We need a lid for the dust chamber that also holds the filter and passes the clean air on. Owners open it over the waste bin every few days and rinse it.

Datum: the hinge axis and the cartridge's middle plane, in mm.
- Opening: 66 to each side, from 3.5 ahead of the hinge to 44.4 behind; its top face is 8.5 above. Within 34 of the middle it runs on to 51.5 behind.
- Hinge sockets, 4 wide, at 66 to 69.5 on each side. The lid opens to 98 degrees and must stop there, against the underside of the cartridge's top, 6.5 above the hinge. The blocks round the sockets reach 4 behind the hinge and 3.5 below.
- Foam seal, 4 wide, 7.5 below the hinge. Its inner edge is 61.8 to each side, and 1 and 40.8 behind. Press it in by about 1.3.
- Filter pack: 94 x 31 x 6 with a soft rim, plus 5 mm of foam, mesh and frame, put in from below.
- Air leaves forward, 11 to 47 left of the middle, 6 above to 4 below the hinge, against a rubber lip on the lid's front face.
- A sprung catch, 12.4 wide, 46.7 behind; its barb holds 3 above the hinge and reaches 1.5 forward.

Suction is 3 kPa. 50,000 a year.

Polycarbonate stands knocks against a bin's edge. The lid is one injection moulding with two walls.

The outer wall follows the seal and presses it in by 1.3 mm. Suction helps: 3 kPa on about 131 x 47 mm pulls the lid down with 18 N.

The inner wall forms a well of 96 x 33.5 mm, 11 mm deep, which squeezes the filter's soft rim. Ribs hold the filter 7.5 mm under the deck, so its whole face can breathe. From there a tunnel 36 mm wide leads to the front face, where the rubber lip seals round it.

Pivots of 3.8 mm turn in the sockets, and a 4 mm stop pin beside each ends the swing.

At the rear a scoop, 20 mm wide and 5.5 mm deep, gives a finger room to push the catch back. A 12 mm ledge at its floor sits under the barb. Two lips beside it lift the lid. Side cores form pivots, stop pins and air outlet.

CAD program (build123d, mm):

```python
"""Bin lid. The hinge axis lies at y = -72, z = 37.5, and the middle plane at x = 0; +z points down, +y forward and +x to the left."""

import functools
import math
from build123d import *

SIDES = (1, -1)  # left, right
DRAFT = 0.6
WALL = 2.0
THIN = 1.6
FILLET = 1
AIR_PORT = (11, 47, 31.5, 41.5)  # x and z of the robot's port, from which the lid's outlet takes its width
BIN_Y = -68.5
DECK_Z = 29
WELD_Z = 49
LID_X = 66
LID_Y = -116.4
HINGE_Y = -72
HINGE_Z = 37.5
FILTER, FILTER_Z, LID_Z = (-48, 48, -108.7, -75.2), 38.5, 49.5
SEAL_T = 4
SEAL_SQUEEZE = 1.3


def poly(*points, r=0):
    """A closed outline; a pair of points in a list is an arc through the first to the second."""
    edges, here = [], points[0]
    for step in (*points[1:], points[0]):
        arc = isinstance(step, list)
        there = step[1] if arc else step
        if math.dist(here, there) > 1e-6:
            edges.append(Edge.make_three_point_arc(here, step[0], there) if arc else Edge.make_line(here, there))
        here = there
    face = Face(Wire(edges))
    return face.fillet_2d(r, face.vertices()) if r else face


def rect(x0, x1, y0, y1, r=0):
    (x0, x1), (y0, y1) = sorted((x0, x1)), sorted((y0, y1))
    return poly((x0, y0), (x1, y0), (x1, y1), (x0, y1), r=r)


def disc(d, at=(0, 0)):
    return Pos(*at) * Face(Wire.make_circle(d / 2))


def faces_of(outlines):
    return [f for o in outlines for f in faces_of(o)] if isinstance(outlines, (list, tuple)) else list(outlines.faces())


def upward(face):
    return face if face.normal_at().Z > 0 else -face


def both(outlines):
    """The outlines and their mirror images across the centre line."""
    return [g for f in faces_of(outlines) for g in (f, f.mirror(Plane.YZ))]


ALONG_X, ALONG_Y = Plane.YZ, Plane.XZ  # outlines in (y, z) and (x, z); ALONG_Y runs toward -y


def prisms(outlines, start, end, draft=DRAFT, on=Plane.XY):
    plane, way, solids = on.offset(start), on.z_dir * math.copysign(1, end - start), []
    for face in faces_of(outlines):
        solid = extrude(plane * upward(face), abs(end - start), dir=way, mode=Mode.PRIVATE).solid()
        if draft:
            sides = [f for f in solid.faces() if abs(f.normal_at().dot(way)) < 0.5]
            solid = solid.draft(sides, Plane(plane.origin, z_dir=way), draft)
        solids.append(solid)
    return solids


def prism(*args, **words):
    return prisms(*args, **words)[0]


def pad(*args, **words):
    add(prisms(*args, **words))


def pocket(*args, **words):
    add(prisms(*args, **words), mode=Mode.SUBTRACT)


def rounded(solid, r, rim_z):
    """Rounds the solid's ridges, but for those at the height of its rim."""
    normals = {}
    for face in solid.faces():
        for edge in face.edges():
            normals.setdefault(edge, []).append(face.normal_at(edge @ 0.5))
    ridges = [edge for edge, both_ways in normals.items() if both_ways[0].get_angle(both_ways[-1]) > 5 and not solid.is_inside(edge @ 0.5 + (both_ways[0] - both_ways[-1]) * 0.1)]
    return solid.fillet(r, [edge for edge in ridges if abs(edge.center().Z - rim_z) > 0.01])


def cups(outlines, start, end, r=FILLET, draft=DRAFT):
    """Prisms with their far ends and their corners rounded."""
    return [rounded(solid, r, start) for solid in prisms(outlines, start, end, draft)]


def hollow(*args, **words):
    add(cups(*args, **words), mode=Mode.SUBTRACT)


def blended(solids, base, r=FILLET):
    """What stands of the solids on a base, each with a fillet round its foot."""
    joined = [(base + solid, solid) for solid in solids]
    return [s for whole, solid in joined for s in (whole.fillet(r, new_edges(base, solid, combined=whole)) - base).solids()]


def roots(solids, z, r=FILLET, way=-1):
    """The same on a floor at height z, from which they stand toward `way`."""
    return blended(solids, prism(disc(800), z, z - 50 * way, 0), r)


def rods(d, places, start, end, on=Plane.XY):
    return prisms([disc(d, at) for at in places], start, end, 0, on)


def lean(rise, angle=DRAFT):
    return abs(rise) * math.tan(math.radians(angle))


def built(make):
    """Each piece is built once."""
    return functools.cache(make)


def grown(box, by):
    return box[0] - by, box[1] + by, box[2] - by, box[3] + by


TRUNNION_D, LUG_D, LUG_AT = 3.8, 4, (HINGE_Y - 3.6, HINGE_Z + 6.6)
LID_LEDGE_Y = LID_Y - 2
LID_SCOOP, LID_SCOOP_Z, LID_LIP = (20, 13), DECK_Z + 5.5, (15, 33, 2)  # room for a finger before the catch, and two lips to lift the lid by


def lid_outlet():
    return prism(rect(AIR_PORT[0], AIR_PORT[1], DECK_Z + WALL + 0.4, FILTER_Z, 1), -FILTER[3] + 0.5, 20, 0, ALONG_Y)


@built
def make_lid():
    """Its outer wall presses on the seal; the inner one holds the filters, and a tunnel leads the clean air out at the front."""
    deck, x, rear = DECK_Z + WALL, LID_X - 0.3, LID_Y + 0.6
    x0, x1, y0, y1 = FILTER
    outline = (-x, x, rear, BIN_Y)
    with BuildPart() as piece:
        pad(rect(*outline), deck, DECK_Z, 0)
        pad(rect(*outline), deck, WELD_Z - SEAL_T + SEAL_SQUEEZE)
        hollow(rect(*grown(outline, -1.9)), LID_Z, deck)
        add(roots(prisms(rect(*grown(FILTER, THIN), 2), DECK_Z, LID_Z), deck, THIN / 2, 1))
        pad(rect(AIR_PORT[0] - THIN, AIR_PORT[1] + THIN, y1, BIN_Y - 1), deck, FILTER_Z + THIN + FILLET)
        hollow(rect(0, x1 + 5, y1 + THIN - lean(LID_Z - DECK_Z), BIN_Y - 1.9), LID_Z, FILTER_Z + THIN, THIN / 2)
        pocket(rect(*FILTER, 1), LID_Z, FILTER_Z)
        hollow(rect(*grown(FILTER, -0.2), 1.2), FILTER_Z, deck, THIN / 2)
        ribs = [rect(a - 0.6, a + 0.6, y0 - 0.5, y0 + 9) for a in (-40, -20, 0, 20, 40)] + [rect(a - 0.6, a + 0.6, y1 - 9, y1 + 0.5) for a in (-40, -20, 0)]
        add(roots(prisms(ribs, FILTER_Z, deck - 1, -DRAFT), deck, 0.6, 1))
        add([r for s in SIDES for d, at in ((TRUNNION_D, (HINGE_Y, HINGE_Z)), (LUG_D, LUG_AT)) for r in rods(d, [at], s * (x - 1), s * (x + 3.2), ALONG_X)])
        # Finger scoop, with the ledge for the catch at its floor, and the two lips
        half, floor = LID_SCOOP[0] / 2, LID_SCOOP_Z
        pad(rect(-half - 1.8, half + 1.8, rear + 1, rear + LID_SCOOP[1] + 1.8), deck, floor + 1.8)
        pad(rect(-half - 1.8, half + 1.8, rear + 1, y0 - 0.5), deck, floor + 1.8 + FILLET)
        hollow(rect(-half - 5, half + 5, rear + 1.9, y0 - THIN + lean(LID_Z - DECK_Z)), LID_Z, floor + 1.8, THIN / 2)
        pocket(rect(-half, half, rear - 5, rear + LID_SCOOP[1], 4), DECK_Z, floor)
        ledge = poly((rear + 0.8, floor), (LID_LEDGE_Y, floor), (LID_LEDGE_Y, floor + 0.6), (rear + 0.8, floor + 5))
        add(prism(ledge, -7, 7, 0, ALONG_X) & prism(rect(-6, 6, rear - 5, rear + 5), floor, LID_Z))
        pad(both(rect(*LID_LIP[:2], rear - LID_LIP[2], rear + 1)), DECK_Z, deck, 0)
        add(lid_outlet(), mode=Mode.SUBTRACT)
    return piece.part


result = make_lid()
```
